- Two M12 bolts, 25 mm apart, pull a soft jaw onto a serrated jaw carrier. This piece anchors them and locates the soft jaw sideways. Heights run from the underside of the carrier's slot lips, lengths from midway between the bolts.
- Carrier slot: mouth 14 wide. Below the lips it is 22 wide and 9.5 deep, with 3.5 mm chamfers in its bottom corners and 0.7 mm fillets in its top ones, carried round the inner end.
- The slot is open at 36.5 mm outward. Inward it ends in an 11 mm radius centred at 21 mm.
- The piece must shift at least 12 mm outward, in 1.5 mm steps, without leaving the slot.
- Soft jaw: slot 14 wide, from 8.5 to 13 above the datum.
- Bolt ends reach 6.5 below the datum. At 80 N m each bolt pulls 33 kN.
- Coolant and chips; 1,200 a year.

Two bolts pull 66 kN on narrow shoulders, so the nut is milled from quenched and tempered 42CrMo4 bar, then blackened against rust.

- The length is 46 mm. Its half, 23 mm, plus nine steps of 1.5 mm just reaches the slot's open end, and inward one step is left before the round end. The foot's four upright edges have 3 mm chamfers, which free that step: square corners would touch the fillet there even before it, and after it foul the fillet by 0.24 mm in height.
- The foot is 20.5 mm wide. Each shoulder bears on 3.25 mm, and the 3 mm chamfers take 18 mm² off the two, so the pressure is 66,000 / (2 x 3.25 x 46 - 18) = 235 MPa.
- The foot is 8.5 mm thick, 1 mm clear of the floor. Its lower edges are chamfered 2.5 mm; square ones would foul the slot's corner chamfers.
- The tongue is 13.94 mm wide and 12 mm high. It enters the soft jaw by 3.5 mm and stays 1 mm off its slot floor.
- The tongue also lengthens the thread: the bolts engage 12 + 6.5 = 18.5 mm, about one and a half diameters.

The model, in FreeCAD:

```python
"""T-nut. Origin: the middle, level with the shoulders."""

import FreeCAD as App
import Part
from FreeCAD import Vector

TONGUE_PLAY = 0.06
SLOT_W, JAW_M, JAW_HOLES = 14, 12, 25
TNUT_L, TNUT_W, TNUT_FOOT, TNUT_TONGUE, TNUT_CHAMFER = 46, 20.5, 8.5, 12, 2.5
TNUT_CORNER = 3  # chamfer on the foot's upright edges, clears the fillet round the slot's inner end

x = -TNUT_L / 2
foot = TNUT_W / 2
tongue = (SLOT_W - TONGUE_PLAY) / 2

profile = Part.makePolygon([
    Vector(x, -foot + TNUT_CHAMFER, -TNUT_FOOT),
    Vector(x, foot - TNUT_CHAMFER, -TNUT_FOOT),
    Vector(x, foot, -TNUT_FOOT + TNUT_CHAMFER),
    Vector(x, foot, 0),
    Vector(x, tongue, 0),
    Vector(x, tongue, TNUT_TONGUE),
    Vector(x, -tongue, TNUT_TONGUE),
    Vector(x, -tongue, 0),
    Vector(x, -foot, 0),
    Vector(x, -foot, -TNUT_FOOT + TNUT_CHAMFER),
    Vector(x, -foot + TNUT_CHAMFER, -TNUT_FOOT),
])
nut = Part.Face(profile).extrude(Vector(TNUT_L, 0, 0))

# A square standing on its corner trims the foot's upright edges and misses the tongue
reach = TNUT_L / 2 + foot - TNUT_CORNER
trim = Part.makePolygon([
    Vector(reach, 0, -TNUT_FOOT),
    Vector(0, reach, -TNUT_FOOT),
    Vector(-reach, 0, -TNUT_FOOT),
    Vector(0, -reach, -TNUT_FOOT),
    Vector(reach, 0, -TNUT_FOOT),
])
nut = nut.common(Part.Face(trim).extrude(Vector(0, 0, TNUT_FOOT + TNUT_TONGUE)))

for hole_x in (-JAW_HOLES / 2, JAW_HOLES / 2):
    hole = Part.makeCylinder(JAW_M / 2, TNUT_FOOT + TNUT_TONGUE, Vector(hole_x, 0, -TNUT_FOOT))
    nut = nut.cut(hole)

result = nut
Part.show(result)
```
